- Link between shoulder and elbow of a welding robot, axes 600 mm apart. It hangs on the shoulder drive, so keep it light.
- Datum: shoulder reducer's face, 150 mm across, ten M10 in two arcs of five on a 104 mm circle. Its case starts 7 mm inward, 170 mm across, and widens to 208 mm at 22 mm.
- Elbow reducer's face: 14 mm further out, 110 mm across, six M10 in two groups on a 72 mm circle. Its case starts 20 mm inward of this face, 125 mm across, and widens to 146 mm at 29 mm.
- Each face has an 8 mm locating pin and two grease ways.
- Shoulder stop: a fixed 20 mm pin at 118 mm radius, its tip 11 mm inward of the datum; 9.7 kN. The arm swings 250°; at the ends the pin lies 57° below and 53° above the elbow's direction.
- Elbow stops: two 12 mm pins carried here, 88 mm from the elbow axis, ±24.5° from the shoulder's direction; 4.7 kN.
- A 15 mm cable bundle runs along the outside under a cover on four M8 screws.
- Peak loads: 1.15 kN m bending, 1.13 kN m twist.
- 2,000 a year.

Twist decides the section. A closed box of about 48 × 82 mm with walls down to about 5 mm sees 1.13 kN m / (2 × 3,900 mm² × 5 mm) = 29 MPa. Left open at the back, it would lose most of its stiffness in twist.

A closed hollow needs a core, so the arm is sand-cast in A356-T6. The core stands on three prints, which leave 24.5 mm holes in the back. The cable channel is sunk into the outer side, with four posts for the cover.

The hubs are 39 mm thick at the shoulder and 31 mm at the elbow, which spreads the load of the M10 screws. Both reducer seats and the stop sockets are cut from the inner side; the hubs and cover posts are faced from the other.

Two cast lugs meet the shoulder's stop pin. The rear one stands on its own pad, because it passes the arm's lower edge. The elbow's pins stand in 20 mm wells, which give them room to bend.

CAD program (FreeCAD, mm):

```python
"""Upper arm. The shoulder axis (J2) is the x axis, the elbow axis (J3) lies at y = -600, and z is up.

Inward is +x: the datum, the shoulder reducer's face, is at x = -101.
"""

import math
import FreeCAD as App
import Part
from FreeCAD import Vector


def polar(r, angle, centre=(0, 0)):
    return centre[0] + r * math.cos(math.radians(angle)), centre[1] + r * math.sin(math.radians(angle))


def bolt_circle(d, count, start=0, centre=(0, 0)):
    return [polar(d / 2, start + 360 * k / count, centre) for k in range(count)]


def bolt_arcs(d, count, pitch, middle, centre=(0, 0)):
    """Two opposite groups of holes."""
    return [polar(d / 2, middle + half + pitch * (k - (count - 1) / 2), centre) for half in (0, 180) for k in range(count)]


def grid(us, vs):
    return [(u, v) for u in us for v in vs]


def mirrored(half):
    """An outline that is symmetric about its first axis."""
    return half + [(p[0], -p[1], *p[2:]) for p in reversed(half)]


def oblong(u0, u1, v0, v1):
    return [(u0, v0), (u1, v0), (u1, v1), (u0, v1)]


UPPER_ARM = 600
STOCK = 2.5
DRAFT = 1.5
LEAD_IN = 0.5
PITCH = {3: 0.5, 4: 0.7, 5: 0.8, 6: 1, 8: 1.25, 10: 1.5, 12: 1.75}
CLEAR = {3: 3.4, 4: 4.5, 5: 5.5, 6: 6.6, 8: 9, 10: 11, 12: 13.5, 16: 18}
PILOT_PLAY = 0.03
NOTCH = 3
DRILL_POINT = 140
J2_CARRIER_D = 150
ELBOW = (-UPPER_ARM, 0)
ARM_IN, ARM_RIB, ARM_OUT, ARM_POSTS = -98, -77, -131, -141
J2_FACE, J2_HUB, J3_FACE, J3_HUB = -101, -140, -115, -146
J2_BOLTS, J3_BOLTS = bolt_arcs(104, 5, 21, 0), bolt_arcs(72, 3, 32, 82)
J2_PLUGS, J3_PLUGS = bolt_circle(104, 2, 90), bolt_circle(52, 2, -8)
J2_DOWEL, J3_DOWEL = polar(52, 66), polar(36, 148)
J3_STOPS, ELBOW_PIN_D, ELBOW_SOCKET, J3_PIN_ROOT = mirrored([polar(88, 24.5, ELBOW)]), 12, 22, ARM_IN - 4
CHANNEL_FLOOR, ARM_BACK, ARM_WALL, CORE_HOLE, CORE_HOLES = -120, -66, 6, 26, [(-185, 0), (-305, 0), (-425, 0)]
GUARD_BOLTS = grid((-218, -427), (-35, 35))
J3_CARRIER_D = 110


def point(axis, level, at=(0, 0)):
    """The point at that level along the axis; at holds the other two coordinates in their order."""
    u, v = at[0], at[1]
    return {"X": Vector(level, u, v), "Y": Vector(u, level, v), "Z": Vector(u, v, level)}[axis]


def shifted(spots, centre):
    return [(centre[0] + u, centre[1] + v) for u, v in spots]


def corners(points, r=0, inset=0):
    """Start, middle and end of the arc at each corner (u, v) or (u, v, radius) of an anticlockwise outline, moved inward by the inset."""
    found = []
    for before, here, after in zip(points[-1:] + points[:-1], points, points[1:] + points[:1]):
        p, radius = Vector(here[0], here[1], 0), here[2] if len(here) > 2 else r
        back = (Vector(before[0], before[1], 0) - p).normalize()
        ahead = (Vector(after[0], after[1], 0) - p).normalize()
        half = back.getAngle(ahead) / 2
        inward = (back + ahead).normalize()
        turn = 1 if back.cross(ahead).z < 0 else -1  # -1 at a hollow corner
        p = p + inward * (turn * inset / math.sin(half))
        if radius:
            radius -= turn * inset
        leg = radius / math.tan(half)
        found.append((p + back * leg, p + inward * (radius / math.sin(half) - radius), p + ahead * leg))
    return found


def anticlockwise(points):
    return points if sum(a[0] * b[1] - b[0] * a[1] for a, b in zip(points, points[1:] + points[:1])) > 0 else points[::-1]


def outline(axis, level, points, r=0, inset=0):
    """The closed wire across an axis."""
    arcs = [[point(axis, level, p) for p in arc] for arc in corners(anticlockwise(points), r, inset)]
    edges = []
    for (start, middle, end), following in zip(arcs, arcs[1:] + arcs[:1]):
        if (end - start).Length > 1e-6:
            edges.append(Part.Arc(start, middle, end).toShape())
        if (following[0] - end).Length > 1e-6:
            edges.append(Part.LineSegment(end, following[0]).toShape())
    return Part.Wire(edges)


def rim(shape, level):
    """The edges that lie at a level along x."""
    return [e for e in shape.Edges if all(abs(v.X - level) < 1e-4 for v in e.Vertexes)]


def disc(d, a, b, draft, at=(0, 0)):
    """A round prism along x from level a to level b, narrowing by the draft."""
    height = abs(b - a)
    return Part.makeCone(d / 2, d / 2 - height * math.tan(math.radians(draft)), height, point("X", a, at), Vector(b - a, 0, 0))


def prism(axis, points, a, b, draft=0, edge=0, r=0):
    """Extrudes an outline from level a to level b, narrowing by the draft; the far edge (along x) is rounded."""
    base = outline(axis, a, points, r)
    if draft:
        inset = abs(b - a) * math.tan(math.radians(draft))
        body = Part.makeLoft([base, outline(axis, b, points, r, inset)], True, True)
    else:
        body = Part.Face(base).extrude(point(axis, b - a))
    return body.makeFillet(edge, rim(body, b)) if edge else body


def sign(side):
    return 1 if side[0] == "+" else -1


def barrel(side, top, profile, at=(0, 0)):
    """Revolves a profile of (radius, level) or (radius, level, fillet) about the axis through at; levels count from top to that side."""
    points = [(top + sign(side) * level, at[0] + radius, *fillet) for radius, level, *fillet in profile]
    return Part.Face(outline("Z", at[1], points)).revolve(point("X", 0, at), Vector(1, 0, 0), 360)


def facing(side, level, box, height=6, r=0):
    """All that stands over level within the box is milled away; r is the cutter's radius, where walls bound the box."""
    return [prism("X", oblong(*box), level, level + sign(side) * height, r=r)]


def bore(side, top, floor, d, spots=((0, 0),), seat=False):
    """Round recesses from top down to floor; a seat has a lead-in."""
    r, deep = d / 2, abs(top - floor)
    mouth = [(r, -LEAD_IN), (r + LEAD_IN, 0)] if seat else [(r, 0)]
    return [barrel(side, top, [(0, -deep), (r, -deep), *mouth, (0, 0)], at) for at in spots]


def holes(side, top, depth, d, spots, kind="drill", through=False):
    """Holes to depth under top: "drill", "ream" or "tap"; a blind one ends in its drill's point."""
    drill = round(d - {"drill": 0, "ream": 0.2, "tap": PITCH.get(d, 0)}[kind] + 0.001, 1)
    drilled = depth + (0.5 if through else {"drill": 0, "ream": 1, "tap": 2 * PITCH.get(d, 0)}[kind])
    r, core = d / 2, drill / 2
    cone = core / math.tan(math.radians(DRILL_POINT / 2))
    if through:
        end = [(0, -drilled), (r, -drilled)]
    else:
        end = [(0, -drilled - cone), (core, -drilled)] + [(core, -depth), (r, -depth)] * (kind != "drill")
    return [barrel(side, top, [*end, (r, 0), (0, 0)], at) for at in spots]


def notch(side, face, a, b, depth=1.5):
    """A witness notch from a to b. Each axis has one on both of its links; at its zero a gauge blade drops into the pair"""
    return facing(side, face - sign(side) * depth, (a[0] - NOTCH / 2, b[0] + NOTCH / 2, a[1] - NOTCH / 2, b[1] + NOTCH / 2), depth, NOTCH / 2)


ARM_WAIST = [(-215, 53, 420), (-420, 47, 900)]
ARM_SIDE = [(91, 45, 60), (24, 95, 8), (-70, 94, 90), *ARM_WAIST, (-662, 65, 60), (-662, -65, 60), *((y, -z, r) for y, z, r in ARM_WAIST[::-1]), (-30, -91, 90), (91, -91, 90)]
ARM_SPINE = [(-112, 58, ARM_RIB - 3), (-150, 53, ARM_BACK), (-225, 45, ARM_BACK), (-450, 42, ARM_BACK), (-498, 28, ARM_BACK - 4), (-523, 12, ARM_RIB)]  # y, half width, back
ARM_ROOM = [(-128, 62, 46, -12), (-155, 58, 46, 0), (-225, 46, 39, 0), (-330, 43, 37, 0), (-450, 42, 36, 0), (-482, 30, 24, -4)]  # y, half width at the floor, half width at the back plus 4, set-back


def upper_arm_room():
    """The cored hollow that makes the arm a closed box."""
    floor, back = CHANNEL_FLOOR + ARM_WALL, ARM_BACK - ARM_WALL
    return Part.makeLoft([outline("Y", y, mirrored([(floor, wide, 6), (ARM_IN, wide + 0.5, 10), (back + inset, narrow - 4, 6)])) for y, wide, narrow, inset in ARM_ROOM], True, True)


def j2_lug(face, back, tip):
    """Meets the J2 stop pin about 2 degrees beyond the range; face and back are bearings, tip is a radius."""
    return prism("X", [polar(108.5, face), polar(tip, face), polar(132, back), polar(108.5, back), polar(108.5, (face + back) / 2)], ARM_IN, ARM_RIB + 1, DRAFT, r=3)


def lug_root(lug):
    """The edges where a lug along x stands on its pad."""
    pad = [f for f in lug.Faces if len(f.Wires) == 2][0]
    return min(pad.Wires, key=lambda wire: wire.Length).Edges


def upper_arm_casting():
    channel = prism("X", mirrored([(-100, 52), (-215, 36, 60), (-420, 35, 60), (-540, 38)]), ARM_OUT - 1, CHANNEL_FLOOR, 2, 4, r=14)
    channel = channel.common(prism("Z", [(CHANNEL_FLOOR + 1, -90), (CHANNEL_FLOOR + 1, -497), (ARM_OUT - 2, -521), (ARM_OUT - 2, -90)], -60, 60))

    # a pad bears the rear lug where it passes the arm's lower edge
    rear_lug = prism("X", [(-130, -51), (-81, -101), (-5, -86), (-100, -33)], ARM_IN, ARM_IN - 12, DRAFT, 3, r=5)
    rear_lug = rear_lug.fuse(j2_lug(229.5, 203, 124)).removeSplitter()
    rear_lug = rear_lug.makeFillet(3, lug_root(rear_lug))

    arm = prism("X", ARM_SIDE, ARM_IN, ARM_RIB, DRAFT)
    arm = arm.common(prism("Z", [(ARM_IN, -71), (ARM_RIB, -112, 6), (ARM_RIB, -477, 6), (ARM_IN, -524)], -100, 100))
    arm = arm.cut(disc(214, ARM_RIB, ARM_IN, 2))  # clears the J2 reducer

    outer = prism("X", ARM_SIDE, ARM_IN, ARM_OUT, DRAFT)
    outer = outer.makeChamfer(7, rim(outer, ARM_OUT))
    arm = arm.fuse(outer).removeSplitter()
    spine = Part.makeLoft([outline("Y", y, mirrored([(ARM_IN - 2, half + 3, 0), (back, half - 2, 8)])) for y, half, back in ARM_SPINE], True, True)
    arm = arm.fuse(spine).removeSplitter()
    for at, r, face in (((0, 0), 67, J2_HUB), (ELBOW, 49, J3_HUB)):  # hubs, blended into the side
        hub = barrel("-X", 0, [(0, -ARM_OUT - 6), (r + 9, -ARM_OUT - 6), (r + 6, -ARM_OUT - 0.3), (r + 1.5, -ARM_OUT + 0.4, 4), (r, STOCK - face, 4), (0, STOCK - face)], at)
        arm = arm.fuse(hub).removeSplitter()

    recess = disc(76, J2_HUB - STOCK, J2_HUB + 6, 20)
    arm = arm.cut(recess.makeFillet(3, rim(recess, J2_HUB + 6)))
    arm = arm.cut(channel)
    arm = arm.cut(upper_arm_room())
    for at in CORE_HOLES:
        arm = arm.cut(disc(CORE_HOLE, ARM_IN, ARM_BACK + 5, DRAFT, at))
    arm = arm.fuse(j2_lug(133.5, 157, 121)).removeSplitter()
    arm = arm.fuse(rear_lug).removeSplitter()
    for at in GUARD_BOLTS:
        arm = arm.fuse(disc(18, CHANNEL_FLOOR + 3, ARM_POSTS - STOCK, DRAFT, at)).removeSplitter()
    return arm


UPPER_ARM_CUTS = [
    # J2 carrier seat
    bore("+X", ARM_IN, J2_FACE, J2_CARRIER_D + PILOT_PLAY, seat=True),
    # J3 carrier seat
    bore("+X", ARM_IN, J3_FACE, J3_CARRIER_D + PILOT_PLAY, [ELBOW], True),
    # J2 dowel
    holes("+X", J2_FACE, 12, 8, [J2_DOWEL], "ream"),
    # J3 dowel
    holes("+X", J3_FACE, 12, 8, shifted([J3_DOWEL], ELBOW), "ream"),
    # wells of the stop pins
    bore("+X", ARM_RIB, J3_PIN_ROOT, 20, J3_STOPS),
    # sockets of the stop pins
    holes("+X", J3_PIN_ROOT, ELBOW_SOCKET, ELBOW_PIN_D, J3_STOPS, "ream"),
    notch("+X", ARM_RIB + 1, (-116, 0), (-104, 0), 6),
    notch("+X", ARM_RIB + 3, (-526, 0), (-516, 0), 6),
    # shoulder hub
    facing("-X", J2_HUB, (-70, 70, -70, 70)),
    # elbow hub
    facing("-X", J3_HUB, (-652, -548, -52, 52)),
    # cover posts
    bore("-X", ARM_POSTS - STOCK, ARM_POSTS, 20, GUARD_BOLTS),
    # J2 bolts
    holes("-X", J2_HUB, J2_FACE - J2_HUB, CLEAR[10], J2_BOLTS, through=True),
    # J3 bolts
    holes("-X", J3_HUB, J3_FACE - J3_HUB, CLEAR[10], shifted(J3_BOLTS, ELBOW), through=True),
    # J2 grease ports
    holes("-X", J2_HUB, J2_FACE - J2_HUB, 8, J2_PLUGS, "tap", True),
    # J3 grease ports
    holes("-X", J3_HUB, J3_FACE - J3_HUB, 8, shifted(J3_PLUGS, ELBOW), "tap", True),
    # cover screws
    holes("-X", ARM_POSTS, 15, 8, GUARD_BOLTS, "tap"),
]

piece = upper_arm_casting()
for tools in UPPER_ARM_CUTS:
    piece = piece.cut(tools)

result = piece.removeSplitter()
Part.show(result)
```
